The forearms of a serving robot end in open shells. This part closes the left one and gives an ultrasonic sensor its view forward. The datum is the sensor's axis; the forearm's end lies 18 mm behind the sensor's front plane.

- Forearm end: a rounded box about 57 mm wide, reaching 26 mm above and 20 mm below the axis, with a 3 mm wall. Its top has a hole for a 2.9 mm thread-forming screw, 8 mm behind the end.
- The sensor sits in a holder that also fits elsewhere on the robot. The holder is 46 mm wide and 24 mm high. It has two 19.2 mm sleeves, 23 mm apart side by side, and a front face curved sideways to a radius of about 235 mm. It is glued in from behind.
- The sensor's board is 22 mm high and sits 13 mm behind the front plane.
- A steel tube ends 40 mm behind the forearm's end.
- The tray's carrier, a plate held to the two arms by four screws, lies 27 mm above the axis and covers the hand and the screw's hole.
- It takes light knocks, must come off to change the sensor, and is painted white. 150 a year.

Because the holder is shared, the hand must copy the surface that the holder was made for. I give the inside of its front wall the same sideways curve, 3 mm thick at the middle, so the holder beds on glue over its whole face. Two 19.5 mm holes take its sleeves with slight play.

Outside, the hand continues the forearm's shape for the last 17.6 mm, with a 3 mm radius round the front. A 0.4 mm seam is left at the joint.

Two tongues, 24 mm wide, reach 15 mm into the forearm above and below the sensor. They start 13 mm from the axis, so the 24 mm holder and the 22 mm board pass between them, and they stop well short of the steel tube. The upper tongue is about 10 mm thick and takes the single screw from above. The tray's carrier covers this screw, so tray and carrier must come off before the hand does.

Curved walls and tongues in one small piece suit sintered PA12, which is also tough enough for knocks and holds a thread-forming screw.

The model, in CadQuery:

```python
"""Left hand, drawn in its place on the robot: z is up and it faces -y. The sensor's axis lies at x = 177, z = 780, and its front plane at y = -408."""

import math
import cadquery as cq

PILOT = {2.2: 1.8, 2.9: 2.3}  # for thread-forming screws
WALL = 3
SEAM = 0.4
HEM_Z = 80
WAIST_Z = 658
SKIRT = ((HEM_Z, 234, 234), (170, 235, 235), (290, 238, 238), (400, 229, 229), (535, 202, 198), (610, 183, 171), (WAIST_Z, 169, 151))
SONAR_Z = 254
SONAR_PITCH = 23
SONAR_HOLE = 19.5
FOREARM = ((-28, 140, 211, 758, 808, 5), (76, 142, 212, 756, 806, 5), (190, 143, 212, 755, 806, 5.5), (300, 145, 210, 757, 806, 6), (408, 149, 205, 761, 806, 7))
WRIST_Y = -390
HAND_Y = -408
HAND_X = 177
HAND_Z = 780


def row_at(rows, z):
    """Half width and half depth at a height, on the polynomial through the rows."""
    weights = [math.prod((z - q[0]) / (r[0] - q[0]) for q in rows if q is not r) for r in rows]
    return [sum(w * r[i] for w, r in zip(weights, rows)) for i in (1, 2)]


def block(x0, x1, y0, y1, z0, z1):
    return cq.Workplane("XY").box(x1 - x0, y1 - y0, z1 - z0, centered=False).translate((x0, y0, z0))


def section(reach, x0, x1, z0, z1, n):
    """A superelliptic outline across Y, at a reach toward -y. n: 2 an ellipse, 6 nearly square."""
    x, mid, edges = (x0 + x1) / 2, (z0 + z1) / 2, []
    for high in (z1 - mid, z0 - mid):
        turns = [k * math.pi / 400 for k in range(401)]
        rise = [abs(math.sin(t)) ** (2 / n) if 0 < k < 400 else 0 for k, t in enumerate(turns)]
        fine = [cq.Vector(x + (x1 - x) * math.copysign(abs(math.cos(t)) ** (2 / n), math.cos(t)), -reach, mid + high * r) for t, r in zip(turns, rise)]
        run = [0]
        for a, b in zip(fine, fine[1:]):
            run.append(run[-1] + (b - a).Length)
        points = [fine[0]]
        for k in range(1, 12):
            s = run[-1] * k / 12
            i = sum(r <= s for r in run) - 1
            points.append(fine[i] + (fine[i + 1] - fine[i]) * ((s - run[i]) / (run[i + 1] - run[i])))
        points.append(fine[-1])
        ways = [cq.Vector(0, 0, way * high).normalized() * (run[-1] / 12) for way in (1, -1)]
        edges.append(cq.Edge.makeSpline(points, tangents=ways, parameters=list(range(13)), scale=False))
    return cq.Wire.assembleEdges(edges)


def even(rows, count=28):
    """Rows at even steps, on curves that pass through the given ones and never overshoot them."""
    steps = [math.hypot(b[0] - a[0], max(abs(v - u) for u, v in zip(a[1:5], b[1:5]))) for a, b in zip(rows, rows[1:])]
    rates = [[(v - u) / h for u, v in zip(a, b)] for a, b, h in zip(rows, rows[1:], steps)]
    slopes = [rates[0], *([2 * p * q / (p + q) if p * q > 0 else 0 for p, q in zip(a, b)] for a, b in zip(rates, rates[1:])), rates[-1]]
    out = []
    for i in range(count):
        s, k = i * sum(steps) / (count - 1), 0
        while k < len(steps) - 1 and s > steps[k]:
            s, k = s - steps[k], k + 1
        t, h = s / steps[k], steps[k]
        out.append([(1 + 2 * t) * (1 - t) ** 2 * a + t * (1 - t) ** 2 * h * p + t * t * (3 - 2 * t) * b + t * t * (t - 1) * h * q
                    for a, b, p, q in zip(rows[k], rows[k + 1], slopes[k], slopes[k + 1])])
    return out


def forearm_body(wall=0.0):
    """The smooth solid of the forearm, or with a wall the room in it."""
    rows = [(y, x0 + wall, x1 - wall, z0 + wall, z1 - wall, n) for y, x0, x1, z0, z1, n in FOREARM]
    return cq.Workplane(obj=cq.Solid.makeLoft([section(*row) for row in even(rows, 10)]))


def sonar_seat():
    """The room behind the robot's skirt, the curved wall for which the shared holder was made, at the hand's sonar."""
    r = row_at(SKIRT, SONAR_Z)[0]
    return cq.Workplane("XY", origin=(HAND_X, HAND_Y + r, HAND_Z)).circle(r - WALL).extrude(30, both=True)


def make_left_hand():  # caps the forearm and holds its sonar
    hand = (
        forearm_body()
        .intersect(block(100, 300, HAND_Y - 1, WRIST_Y - SEAM, 700, 900))
        .faces("<Y").edges().fillet(3)
        .cut(forearm_body(WALL).intersect(sonar_seat()))
    )

    # tongues in the forearm
    root, tongue = forearm_body(WALL / 2), forearm_body(WALL + 0.15)
    for z0, z1 in ((HAND_Z + 13, 900), (700, HAND_Z - 13)):
        hand = hand.union(root.intersect(block(HAND_X - 14, HAND_X + 14, HAND_Y + 2, WRIST_Y - SEAM, z0, z1)))
        hand = hand.union(tongue.intersect(block(HAND_X - 12, HAND_X + 12, WRIST_Y - 2, WRIST_Y + 15, max(z0, HAND_Z - 15.6), z1)))

    cans = (
        cq.Workplane("XZ", origin=(HAND_X, HAND_Y, HAND_Z))
        .pushPoints([(SONAR_PITCH / 2, 0), (-SONAR_PITCH / 2, 0)])
        .circle(SONAR_HOLE / 2)
        .extrude(6, both=True)
    )
    hand_screw = (
        cq.Workplane("XY", origin=(HAND_X, WRIST_Y + 8, FOREARM[-1][4] - 1.5))
        .circle(PILOT[2.9] / 2)
        .extrude(13, both=True)
    )
    return hand.cut(cans).cut(hand_screw)


result = make_left_hand()
```
